The exhaust pipe of a small single-cylinder diesel, a stainless tube of 25 mm outside diameter and 1.2 mm wall, needs an end by which it bolts to the cylinder head. The head has a flat face with a 22.6 mm port and two M6 threads, 14 mm deep and 52 mm apart, centred on the port; the joint sees exhaust heat and constant vibration, has to be undone for service, and is needed six times a year.

The pipe is stainless and will be welded in, so the flange is stainless 304 too. It is laser cut from 6.35 mm plate and needs no machining.

The flange doesn't seal by itself: the weld pulls the plate slightly out of flat, and on the bare head it would leak hot gas. So it is fitted on a 1 mm exhaust gasket with a 25 mm bore, cut to the flange's outline and holes, and gets a new one whenever the joint has been undone. The gasket sets the pipe 1 mm further out, which the slots in the pipe's stay take up.

Two screws pull at the ends while the gasket pushes back in the middle, so a thin flange would bow and leak. The gas adds little: half a bar on the bore is about 25 N. At 6.35 mm the flange stays stiff, and with the gasket an M6 x 16 screw still gets 8.6 mm of thread, clear of the hole's bottom.

The outline is a 22 mm wide slot shape with a 41 mm disc round the pipe. That leaves about 8 mm of metal outside the pipe and outside each screw hole, and 10 mm between them, so the weld's heat has something to run into. The bore is 25.2 mm: the tube slips in and the gap is small enough to weld. The screw holes are 6.6 mm.

The part in FreeCAD (millimetres):

```python
"""Exhaust flange. It is fitted on a 1 mm exhaust gasket of the same outline and holes."""

import FreeCAD as App
import Part
from FreeCAD import Vector

CLEAR = {3: 3.4, 4: 4.5, 5: 5.5, 6: 6.6, 8: 9}
EXHAUST = (25, 1.2, 50)
EXHAUST_FLANGE = 6.35
EXHAUST_BOLTS = 52


def under(thickness):
    """The lower face of a plate that lies about z = 0."""
    return -thickness / 2


z = under(EXHAUST_FLANGE)
x = EXHAUST_BOLTS / 2
r = 22 / 2

slot = Part.Wire([
    Part.LineSegment(Vector(-x, -r, z), Vector(x, -r, z)).toShape(),
    Part.Arc(Vector(x, -r, z), Vector(x + r, 0, z), Vector(x, r, z)).toShape(),
    Part.LineSegment(Vector(x, r, z), Vector(-x, r, z)).toShape(),
    Part.Arc(Vector(-x, r, z), Vector(-x - r, 0, z), Vector(-x, -r, z)).toShape(),
])
flange = Part.Face(slot).extrude(Vector(0, 0, EXHAUST_FLANGE))
flange = flange.fuse(Part.makeCylinder(EXHAUST[0] / 2 + 8, EXHAUST_FLANGE, Vector(0, 0, z)))
flange = flange.removeSplitter()

flange = flange.cut(Part.makeCylinder(EXHAUST[0] / 2 + 0.1, EXHAUST_FLANGE, Vector(0, 0, z)))
for bolt_x in (-x, x):
    flange = flange.cut(Part.makeCylinder(CLEAR[6] / 2, EXHAUST_FLANGE, Vector(bolt_x, 0, z)))

result = flange
Part.show(result)
```
